- Carries the two feed poles, up to 72 V and 43 A, of a server supply; 50,000 a year.
- Datum: case front lower left corner; x right, y back, z up; mm.
- Copper bars 1.5 thick lie on its right face, x 57.2. M5 poles at y 12.5, z 9.3 and 24.3, nuts 8 across flats, 4.7 high; 2.9 tapping screws at y 28, z 10.3 and 23.3. Bar fronts bend left to x 54.4 at y 4.5 to 7.2.
- Lugs 12 wide come from the front.
- Board top z 6.6, M3 post at (48.2, 21.5). Board's edge at x 50.9 from y 6.4 to 18.2, then at x 54.9.
- Panel's back y 0.8. Top flange, z 37.2 to 38: edges at y 9 and x 53.95 can take load.
- Earth screw, 5 thick: axis x 50.5, z 22.5, tip at y 5.4. Its nut, 8.7 across, reaches y 2.8.
- A clear guard clips on between the poles, inner face x 66.8, its clips 3.5 wide at y 10 and 27. Its floor fills z 0.8 to 2.
- Loads: a driver pushing left, cables tugged forward.
- Room: floor z 0.8 with a 0.25 liner under the block, steel wall behind y 35.3.

It touches live copper and warm screws, so I mould it in PBT-GF30 V0. A 2 mm plate backs the bars, with hexagonal bosses behind it whose pockets, 8.2 across flats, keep the nuts from turning. Two longer bosses take the tapping screws.

The lugs leave 3 between them. A 1.8 barrier fits there and runs out to x 66.8, and notches 0.6 deep in its upper face hold the guard's barbs. A wall at the rear closes the terminal space.

One screw in the foot could not stop the block from tipping, so two braces help. A 3 mm stay rises to the top flange and meets one edge under a driver's push and the other under a cable's tug. Low at the front, a buffer meets the panel. Both start 0.25 clear. The shroud round the bars' bent fronts puts a 1 mm wall between them and the earth screw, whose side is only 0.2 away.

CAD program (CadQuery, mm):

```python
"""Terminal block."""

import math

import cadquery as cq

W = 68
H = 38.8
T = 0.8  # sheet, and its inside bend radius
GAP = 0.25
WINDOW_Y = 35.3
LINER_T = 0.25
BAR_X = 57.2
BAR_T = 1.5
BAR_R = 1.2
BAR_FRONT = 4.5
POLE_Y, POLE_Z = 12.5, (9.3, 24.3)  # -48 V below, return above
FIX_Y, FIX_Z = 28, (10.3, 23.3)
BARRIER_Z, BARRIER_T, BLOCK_END, BLOCK_TOP = sum(POLE_Z) / 2, 1.8, 33.5, 30.6
NUT_H, BLOCK_DEPTH, FIX_DEPTH, FOOT_T = 4.7, 6, 8.5, 3
STAY_T, STAY_Y = 3, (9 + GAP, 17.5)  # the block's stay bears on the top flange when a driver pushes or a cable pulls
SHROUD_X, SHROUD_Y, SHROUD_T, BUFFER_Z = (53.2, 55.5), 3.1, 1, (8.5, 15)  # a wall between the bars and the earth screw; its buffer leads a cable's pull into the panel
CLEAR_T = 1.2
CLIP_Y = (10, 27)
CLIP_W = 3.5
BARB_X, BARB, BARB_L = 63.6, 0.4, 2.2  # the guard's clips end to the right of the lugs
BOARD_Z = 5
BOARD_T = 1.6
BOARD_TOP = BOARD_Z + BOARD_T
BLOCK_POST = (48.2, 21.5)
SCREW_HOLE = 3.2


def slab(x0, x1, ys, zs, taper=0):
    """A rectangle over ys and zs, extruded from x0 to x1; the draft narrows it towards x1."""
    plane = cq.Plane(origin=(x0, sum(ys) / 2, sum(zs) / 2), xDir=(0, 1, 0), normal=(x1 - x0, 0, 0))
    return cq.Workplane(plane).rect(ys[1] - ys[0], zs[1] - zs[0]).extrude(abs(x1 - x0), taper=taper)


def hexagons(x, apothem, depth, taper):
    """A hexagonal prism at each pole, from x to the left."""
    return (
        cq.Workplane("ZY", origin=(x, 0, 0))
        .pushPoints([(z, POLE_Y) for z in POLE_Z])
        .polygon(6, 2 * apothem / math.cos(math.radians(30)))
        .extrude(depth, taper=taper)
    )


def lip_rooms():
    x0, ys = SHROUD_X[0] + SHROUD_T, (BAR_FRONT - 0.2, BAR_FRONT + BAR_T + BAR_R)
    lower = slab(x0, BAR_X, ys, (0, BARRIER_Z - BARRIER_T / 2))
    upper = slab(x0, BAR_X, ys, (BARRIER_Z + BARRIER_T / 2, H))
    return lower.add(upper).combine()


back, y0 = BAR_X - FIX_DEPTH, BAR_FRONT + BAR_T + BAR_R
z0, z1 = BARRIER_Z - BARRIER_T / 2, BARRIER_Z + BARRIER_T / 2
nuts, fixings = [(POLE_Y, z) for z in POLE_Z], [(FIX_Y, z) for z in FIX_Z]
(s0, s1), low = SHROUD_X, BOARD_TOP + GAP

block = slab(BAR_X, BAR_X - 2, (y0, BLOCK_END), (T + LINER_T, BLOCK_TOP)).edges("|X").fillet(0.5)
block = block.union(slab(BAR_X, BAR_X - 2, (BAR_FRONT, WINDOW_Y - 0.3), (z0, z1)))

# bosses behind the plate
block = block.union(hexagons(BAR_X - 2, POLE_Y - y0, BLOCK_DEPTH - 2, 1))
block = block.union(
    cq.Workplane("ZY", origin=(BAR_X - 2, 0, 0))
    .pushPoints([(z, FIX_Y) for z in FIX_Z])
    .circle(3)
    .extrude(FIX_DEPTH - 2, taper=1)
)

# stay
block = block.union(slab(BAR_X, BAR_X - STAY_T, STAY_Y, (POLE_Z[1], H - T - GAP)))

# shroud round the bars' lips, and its buffer
shroud = slab(s1, s0, (SHROUD_Y, y0 + SHROUD_T), (low, BLOCK_TOP - 1), taper=0.5)
shroud = shroud.union(slab(s1, s0, (T + GAP, y0), BUFFER_Z, taper=0.5))
block = block.union(shroud).cut(lip_rooms())

# barrier between the poles
block = block.union(slab(BAR_X, W - CLEAR_T, (BAR_FRONT, WINDOW_Y - 0.3), (z0, z1), taper=0.5))

# rear wall; the bars pass behind it
block = block.union(
    slab(BAR_X + BAR_T + 0.2, W - CLEAR_T, (BLOCK_END, WINDOW_Y - 0.2), (T + CLEAR_T + GAP, BLOCK_TOP), taper=0.5)
)

# foot on the board
block = block.union(
    slab(
        BAR_X - 2,
        BLOCK_POST[0] - 3.5,
        (BLOCK_POST[1] - 3.4, FIX_Y - 2),
        (BOARD_TOP - 0.07, BOARD_TOP + FOOT_T + 0.07),
        taper=0.5,
    )
)
block = block.cut(
    cq.Workplane("XY", origin=(*BLOCK_POST, BOARD_Z))
    .center(-4, 0)
    .slot2D(8 + SCREW_HOLE, SCREW_HOLE)
    .extrude(2 * FOOT_T + 1)
)

# pockets for the captive M5 nuts
block = block.cut(hexagons(BAR_X, 4.1, NUT_H, 0.5))
for points, radius in ((nuts, 2.75), (fixings, 1.2)):
    block = block.cut(
        cq.Workplane("YZ", origin=(back, 0, 0)).pushPoints(points).circle(radius).extrude(FIX_DEPTH)
    )

# notches for the guard's barbs
block = block.cut(
    cq.Workplane("XY", origin=(BARB_X - BARB_L / 2, 0, z1))
    .pushPoints([(0, y) for y in CLIP_Y])
    .box(BARB_L, CLIP_W + 0.6, 2 * (BARB + 0.2))
)

result = block
```
